In a network jack, each cable wire is pushed with a 110 impact tool into a metal terminal that must connect to it without stripping.

Requirements:
- Wire: solid copper, 0.40 to 0.64 mm, about 1 mm over the insulation. It ends with its centre 5.8 mm above the circuit board.
- Board: 1.2 mm thick, with a plated slot 2.2 mm long and 1.0 mm wide with round ends. The terminal must stay put until it is soldered. Under the board there is 0.6 mm of room.
- Surrounding plastic: a slit crossing the wire, 0.6 x 3.0 mm at its top, 8.4 mm above the board, widening slightly downward and ending in a funnel of 1.5 x 3.3 mm at the board.
- The terminal must keep pressing on the copper for years, and accept a new wire after rework.
- Current: 1.5 A.
- 16,000,000 a year.

A flat fork is the simplest shape that cuts insulation and then keeps squeezing. It is stamped from 0.4 mm phosphor bronze in a progressive die and tinned.

The slot is 0.32 mm wide: less than the thinnest copper, yet 0.8 of the strip's thickness, so a punch survives. A V mouth, 1.2 mm wide, leads the wire in and cuts the insulation. The slot runs down to a round eye 0.9 mm above the board, which puts the wire 4.9 mm up the tines and lets them spring. The fork narrows from 3.0 to 2.4 mm at its top, so each tip has 0.3 mm to open within the slit.

Shoulders seat on the board. The tail is 2.2 mm wide, and its square corners bite into the slot's round ends until soldering. Its section is 2.2 x 0.4 = 0.88 mm², ample for 1.5 A. Thick wire bends the tines for good. Copper of 0.64 mm opens each by (0.64 - 0.32) / 2 = 0.16 mm. Reckoned as a cantilever 1.34 mm wide at its root, the tine is strained there by 1.5 x 1.34 x 0.16 / 4.9² = 1.3%, and hard phosphor bronze springs back from only about 0.6%. The tines go on pressing with what springs back, but the slot stays wider. Whether thin wire holds after thick is to be tested. Until it is, a used terminal takes only wire as thick as before or thicker.

The model, in CadQuery:

```python
"""IDC. A flat fork whose V mouth cuts the insulation and whose slot grips the copper. z = 0 lies 2.6 mm below the board's top."""

import cadquery as cq

BOARD_Z = 1.4
BOARD_T = 1.2
BOARD_TOP, TAIL_END = BOARD_Z + BOARD_T, BOARD_Z - 0.4
IDC_T, IDC_W, IDC_TIP_W, IDC_TOP, IDC_R = 0.4, 3, 2.4, 10.8, 0.2
IDC_TAIL, TAIL_POINT = 2.2, (0.15, 0.4)  # a blade with the section of both tines; its corners bite into a plated slot
FORK_W, FORK_Z, FORK_EYE, MOUTH_W, MOUTH_H = 0.32, 3.5, 0.4, 1.2, 0.9  # long tines, to take copper of 0.4 to 0.64; the thickest bends them for good


def idc_flank():
    """One side of a fork's outline, from the tip of its tine to the point of its tail."""
    return [(IDC_TIP_W / 2, IDC_TOP), (IDC_W / 2, FORK_Z), (IDC_W / 2, BOARD_TOP), (IDC_TAIL / 2, BOARD_TOP),
            (IDC_TAIL / 2, TAIL_END + TAIL_POINT[1]), (IDC_TAIL / 2 - TAIL_POINT[0], TAIL_END)]


eye = cq.Workplane("YZ", origin=(-IDC_T / 2, 0, FORK_Z)).circle(FORK_EYE / 2).extrude(IDC_T)

idc = (
    cq.Workplane("YZ", origin=(-IDC_T / 2, 0, 0))
    .polyline([(0, TAIL_END), (0, FORK_Z), (FORK_W / 2, FORK_Z), (FORK_W / 2, IDC_TOP - MOUTH_H), (MOUTH_W / 2, IDC_TOP),
               *idc_flank()])
    .close()
    .extrude(IDC_T)
    .edges("|X").edges(">Y").edges("<Z")
    .fillet(IDC_R)
    .mirror("XZ", union=True)
    .cut(eye)
)

result = idc
```
